A motor's rotor drives three planet wheels through a small pinion on the end of its shaft. This pinion is to be designed; 2,000 are needed a year.

Positions run forward from the shaft's end face.

- Seat: a ground bore in the shaft, 5.000 to 5.008 mm, 14.5 mm deep, its mouth opened to 6.4 mm by a 60° centre. The shaft is about 12 mm outside.
- Planets: 48 teeth, module 0.5, pressure angle 20°, shift -0.4, tip circle 24.6 mm, at 15 mm centre distance, from 2.4 to 14.9 mm.
- The ratio needs 12 teeth.
- A carrier face turns at 15.5 mm.
- On assembly, the planets are slid over the pinion blind, from the front.
- Peak torque 2.53 N m, at up to 3,000 rpm, in grease.

Twelve teeth at 20° would be undercut by the hob, so the profile is shifted by +0.4; about +0.3 is the least that avoids it. This also matches the planets' -0.4 at 15 mm. The tip circle is 7.4 mm.

The teeth run 15 mm forward, 0.5 mm short of the carrier. Their last 1.6 mm taper to 4.2 mm, so the pinion finds its way between planets that nobody can see.

The shank is 5.02 mm by 13 mm. At the peak it sees 16 × 2,530/(π × 5.02³) = 102 MPa in shear, and a 0.6 mm fillet eases the step into the teeth. The bore's centred mouth clears that fillet. With 0.008 mm of interference at the loosest, the press fit holds about 7 N m at a friction of 0.12, so no key is needed. The root circle, 5.15 mm, lies just above the shank and lets the hob run out.

16MnCr5 is hobbed and case-hardened. The shank is then ground with the teeth as reference.

The model, in CadQuery:

```python
"""Sun pinion. The shaft's end face is z = 0 and z runs rearward, into the shaft: the teeth lie at -z, so the brief's positions are -z here."""

import math
import cadquery as cq

SUN_PRESS = 0.02  # of the sun's ground shank in its ground bore
LEAD = 0.5  # lead-in chamfer
MODULE, PRESSURE_ANGLE = 0.5, 20
SUN_TEETH = 12
SHIFT = 0.4  # of the sun; the planets and the ring have the opposite
THINNING = 0.014  # of every tooth: with the play of the planets' needle bearings, 9 arcmin of backlash at the output
ROOT_ROUND = 0.12  # the height of the rounded bottom of a gap
SUN_TIP = MODULE * (SUN_TEETH + 2 + 2 * SHIFT)
SUN_W, SUN_SHANK_D, SUN_SHANK_L, SUN_FILLET = 15, 5, 13, 0.6
SUN_NOSE = (4.2, 1.6)  # the tapered end that finds its way between the planets: diameter, length


def polar(radius, angle):
    return radius * math.cos(math.radians(angle)), radius * math.sin(math.radians(angle))


def tooth_flank(teeth, shift, thinning, root_d, tip_d, steps=4):
    """One involute flank from root to tip, as (radius, angle from the tooth's middle)."""
    angle = math.radians(PRESSURE_ANGLE)
    base = MODULE * teeth / 2 * math.cos(angle)
    half = (math.pi / 2 + 2 * shift * math.tan(angle) - thinning / MODULE) / teeth + math.tan(angle) - angle
    first, last = (math.sqrt(max((d / 2 / base) ** 2 - 1, 0)) for d in (root_d, tip_d))
    rolls = [first + (last - first) * math.sqrt(k / steps) for k in range(steps + 1)]
    return [(base * math.hypot(1, roll), math.degrees(half - roll + math.atan(roll))) for roll in rolls]


def gear_outline(teeth, shift, thinning, root_d, tip_d):
    flank, step = tooth_flank(teeth, shift, thinning, root_d + 2 * ROOT_ROUND, tip_d), 360 / teeth
    low, tip, foot = root_d / 2 + ROOT_ROUND, tip_d / 2, flank[0][1]
    outline = cq.Workplane("XY").moveTo(*polar(low, -foot))
    for middle in (k * step for k in range(teeth)):
        rising = [polar(r, middle - a) for r, a in flank]
        falling = [polar(r, middle + a) for r, a in reversed(flank)]
        outline = (
            outline.lineTo(*rising[0])
            .spline(rising[1:], includeCurrent=True)
            .threePointArc(polar(tip, middle), falling[0])
            .spline(falling[1:], includeCurrent=True)
            .lineTo(*polar(low, middle + foot))
            .threePointArc(polar(root_d / 2, middle + step / 2), polar(low, middle + step - foot))
        )
    return outline.close()


# The turned outline as (diameter, z)
SUN_OUTLINE = [
    (0, -SUN_W), (SUN_NOSE[0], -SUN_W), (SUN_TIP, SUN_NOSE[1] - SUN_W), (SUN_TIP, 0),
    (SUN_SHANK_D + SUN_PRESS, 0), (SUN_SHANK_D + SUN_PRESS, SUN_SHANK_L), (0, SUN_SHANK_L)]

sun = (
    cq.Workplane("XZ")
    .polyline([(d / 2, z) for d, z in SUN_OUTLINE])
    .close()
    .revolve(360, (0, 0, 0), (0, 1, 0))
    .faces(">Z")
    .edges()
    .chamfer(LEAD)
    .edges("%CIRCLE")
    .filter(lambda e: abs(e.Center().z) < 0.01 and e.radius() < SUN_SHANK_D / 2 + SUN_PRESS)
    .fillet(SUN_FILLET)
)

teeth = gear_outline(SUN_TEETH, SHIFT, THINNING, SUN_TIP - 4.5 * MODULE, SUN_TIP + 0.1).extrude(SUN_W)
teeth = teeth.union(teeth.translate((0, 0, -SUN_W)))

result = sun.intersect(teeth)
```
